Twenty-four stiff wire ends must find their holes in a circuit board at the back of a motor winding. This part lies between winding and board and guides them in.

- Datum: the plane of the insulators' tops, on the shaft's axis.
- Twelve insulators at 30° pitch. Each has an upright guide at radius 54 to 55.5 mm, split by a gap that is 3.3 mm wide at the top and 3.0 at its foot, 12.5 mm down.
- Wires: 1.18 mm thick, at 51.8 mm along each tooth's middle and 5 mm to either side. They stand 5.3 mm above the datum.
- Board: 1.6 mm thick, with 1.5 mm holes for the wires, which should stand about 1 mm through. It has three 2.2 mm locating holes at radius 51.8 mm, at -60°, 60° and 150°.
- 400 V between wires, soldering heat close by, and the part must not feed a flame.
- 20,000 a year.

The part insulates, stands near soldering and has 24 shaped holes, so it is moulded in flame-retardant PBT with 30% glass. The wires stand 5.3 mm up. Less 1.6 for the board and 1.2 to solder, that leaves a ring 2.5 mm thick. It spans radii 48 to 56.4, just enough to surround the holes and reach the guides.

Each hole starts as a funnel 4.4 mm wide and closes to 1.35, so a wire bent by more than a millimetre still enters.

Six prongs drop into every second insulator's gap. They are 7.5 mm long, 2.2 more than the wires, so the ring is lined up before any wire meets its funnel. They widen from 2 to 3.2 mm and end with about 0.1 mm of play. On the other face three tapered pegs locate the board. Their uneven spacing lets it go on one way only.

CAD program (CadQuery, mm):

```python
"""Ring carrier. Lies on the insulators, between coils and wiring ring; its funnels gather the 24 wire ends into the ring's holes."""

import math
import cadquery as cq

RESIN_DRAFT = 0.6
SLOTS = 12
YOKE_X = 54
GUIDE_T = 1.5
TOOTH_ANGLES = [k * 360 / SLOTS - 90 for k in range(SLOTS)]
CARRIER_R = (48, 56.4)
CARRIER_T = 2.5
FUNNEL_D, FUNNEL_THROAT, FUNNEL_L = 4.4, 1.35, 2
PRONGS, PRONG_W, PRONG_T, PRONG_L = 6, (3.2, 2), 1.2, 7.5  # they enter the insulators' gaps before the wire ends meet the funnels
RING_PEG_HOLE, RING_PEG_L, RING_PEG_TEETH = 2.2, 2.6, (1, 5, 8)  # unevenly spaced: the ring goes on its carrier one way
COIL_END_AT = (51.8, 5)


def polar(radius, angle):
    return radius * math.cos(math.radians(angle)), radius * math.sin(math.radians(angle))


def turn(point, angle):
    x, y = point
    c, s = polar(1, angle)
    return x * c - y * s, x * s + y * c


def tan(angle):
    return math.tan(math.radians(angle))


COIL_ENDS = [(COIL_END_AT[0], side * COIL_END_AT[1]) for side in (-1, 1)]
WIRE_ENDS = [turn(end, angle) for angle in TOOTH_ANGLES for end in COIL_ENDS]
RING_PEGS = [polar(COIL_END_AT[0], TOOTH_ANGLES[tooth]) for tooth in RING_PEG_TEETH]

root, tip = PRONG_W
carrier = cq.Workplane("XY").circle(CARRIER_R[1]).circle(CARRIER_R[0]).extrude(CARRIER_T)

funnel = cq.Solid.makeCone(FUNNEL_D / 2, FUNNEL_THROAT / 2, FUNNEL_L)
funnels = cq.Workplane("XY").pushPoints(WIRE_ENDS).eachpoint(lambda loc: funnel.moved(loc), True)
throats = cq.Workplane("XY").pushPoints(WIRE_ENDS).circle(FUNNEL_THROAT / 2).extrude(CARRIER_T)
carrier = carrier.cut(funnels).cut(throats)

prong = (
    cq.Workplane("XY", origin=(YOKE_X + GUIDE_T / 2, 0, 0))
    .rect(PRONG_T, root)
    .workplane(offset=-PRONG_L)
    .rect(PRONG_T - 2 * PRONG_L * tan(RESIN_DRAFT), tip)
    .loft()
)
for angle in TOOTH_ANGLES[::SLOTS // PRONGS]:
    carrier = carrier.union(prong.rotate((0, 0, 0), (0, 0, 1), angle))

peg = cq.Solid.makeCone(RING_PEG_HOLE / 2 - 0.05, RING_PEG_HOLE / 2 - 0.25, RING_PEG_L)
pegs = (
    cq.Workplane("XY", origin=(0, 0, CARRIER_T))
    .pushPoints(RING_PEGS)
    .eachpoint(lambda loc: peg.moved(loc), True)
)
carrier = carrier.union(pegs)

result = carrier
```
